To take the play out of a welding robot's roll axis, its pinion is split, and this is the loose half. The fixed half has 43 teeth of module 1.5 and a 13.97 mm pilot on which the loose half turns; a circlip shuts it in 6.1 mm from the joint face. Both halves drive a wheel of 73 teeth, 87 mm away. Six coil springs, 7 mm across and 12 long as fitted, lie crosswise on a 22 mm radius, half sunk in each gear, and push the halves apart with 134 N each. Six M5 screw heads, 8.5 mm across and 5 high, stand on the joint face on a 27 mm circle, midway between the springs. It runs in grease; 1,500 a year.

The loose half must match the fixed one, so it has the same 43 teeth. It is 6 mm thick, which leaves 0.1 mm of end play under the circlip. Its 14 mm bore turns freely on the pilot.

The springs give 6 × 134 N × 22 mm = 17.7 N m, or about 550 N at the teeth. Each lies in a pocket 8 mm wide and 3.6 deep, which takes half its thickness and leaves 2.4 mm of floor. The pockets are 15 mm long for a 12 mm spring, so the spring bears at one end and the halves can shift.

Six 9.5 mm through holes give the screw heads 0.5 mm all round, more than the small turn that takes up the play. The gear is turned, pocketed and hobbed from 16MnCr5 and case-hardened. Its bore is ground last, with the gear held by the pitch line.

The part in FreeCAD (millimetres):

```python
"""R scissor gear. It turns about X; its joint face lies at X = -118, and the circlip's side at X = -112."""

import math
import FreeCAD as App
import Part
from FreeCAD import Vector

CAP_HEAD = {3: (5.5, 2.5), 4: (7, 3), 5: (8.5, 4), 6: (10, 5), 8: (13, 6), 10: (16, 8), 12: (18, 10)}  # ISO 4762: head, key
ORIGIN, AXIS = Vector(0, 0, 0), Vector(1, 0, 0)


def polar(r, angle):
    return r * math.cos(math.radians(angle)), r * math.sin(math.radians(angle))


def ring(d, count, start=0):
    return tuple(polar(d / 2, start + 360 * k / count) for k in range(count))


EDGE = 0.5  # lead-in chamfer on every proud corner

# Involute spur teeth of 20 degrees between two stations.
# The flanks stay as hardened, and bores and journals are ground true to them; the backlash is the room for what the quench moves.
MODULE, COUNT, START, END = 1.5, 43, -118, -112
THINNED = 0.05  # of a module: this gear's share of the backlash
TIP = MODULE * (COUNT + 2)
BACKLASH = THINNED * MODULE

WAVE_TAPPED = ring(27, 6)
SPRING_FITTED = 12
SPRING_R = 22
SPRING_ANGLES, POCKET_W, POCKET_L, POCKET_DEPTH = range(30, 360, 60), 8, 15, 3.6  # half of each spring lies in either gear
POCKET_CORNER_R = 1.05
SCISSOR_PILOT = 14
R_SPLIT = math.degrees(2 * BACKLASH / (MODULE * COUNT))  # each half's turn from the middle of the gap
SCISSOR_HOLE_D = CAP_HEAD[5][0] + 1  # clear of the screws' heads


def turned_blank():
    """The round blank with its bore, chamfered at both ends."""
    outer, inner = TIP / 2, SCISSOR_PILOT / 2
    corners = [
        (outer - EDGE, START), (outer, START + EDGE), (outer, END - EDGE), (outer - EDGE, END),
        (inner + EDGE, END), (inner, END - EDGE), (inner, START + EDGE), (inner + EDGE, START),
    ]
    spots = [Vector(at, r, 0) for r, at in corners]
    half_section = Part.Face(Part.makePolygon(spots + spots[:1]))
    return half_section.revolve(ORIGIN, AXIS, 360)


def half_tooth(r):
    """Half the angle that an involute tooth takes up at a radius, in degrees."""
    pitch_r, pressure = MODULE * COUNT / 2, math.radians(20)
    roll = math.acos(pitch_r * math.cos(pressure) / r)
    return math.degrees((math.pi * MODULE / 2 - BACKLASH) / (2 * pitch_r) + math.tan(pressure) - pressure - math.tan(roll) + roll)


def toothed_bar():
    """A bar with the gear's teeth, longer than the gear. The first tooth points along Y."""
    pitch_r = MODULE * COUNT / 2
    root, top = pitch_r - 1.25 * MODULE, pitch_r + 1.1 * MODULE
    middle = (root + top) / 2

    def at(r, side, k):
        return Vector(START - 1, *polar(r, 360 * k / COUNT + side * half_tooth(r)))

    edges = []
    for k in range(COUNT):
        edges += [
            Part.Arc(at(root, -1, k), at(middle, -1, k), at(top, -1, k)).toShape(),
            Part.LineSegment(at(top, -1, k), at(top, 1, k)).toShape(),
            Part.Arc(at(top, 1, k), at(middle, 1, k), at(root, 1, k)).toShape(),
            Part.LineSegment(at(root, 1, k), at(root, -1, (k + 1) % COUNT)).toShape(),
        ]
    return Part.Face(Part.Wire(edges)).extrude(Vector(END - START + 2, 0, 0))


def spring_pockets():
    """The pockets of the scissor gear; a spring bears on the end that lies to the negative side."""
    seat_at = SPRING_FITTED / 2 - SPRING_R * math.radians(R_SPLIT)
    pocket = Part.makeBox(POCKET_DEPTH, POCKET_W, POCKET_L, Vector(START, SPRING_R - POCKET_W / 2, -seat_at))
    corners = [e for e in pocket.Edges if abs(e.Vertexes[0].X - e.Vertexes[-1].X) > 1]
    pocket = pocket.makeFillet(POCKET_CORNER_R, corners)
    return [pocket.rotated(ORIGIN, AXIS, a) for a in SPRING_ANGLES]


gear = turned_blank().common(toothed_bar())
gear = gear.cut(spring_pockets())
holes = [Part.makeCylinder(SCISSOR_HOLE_D / 2, END - START + 2, Vector(START - 1, y, z), AXIS) for y, z in WAVE_TAPPED]
gear = gear.cut(holes)

result = gear
Part.show(result)
```
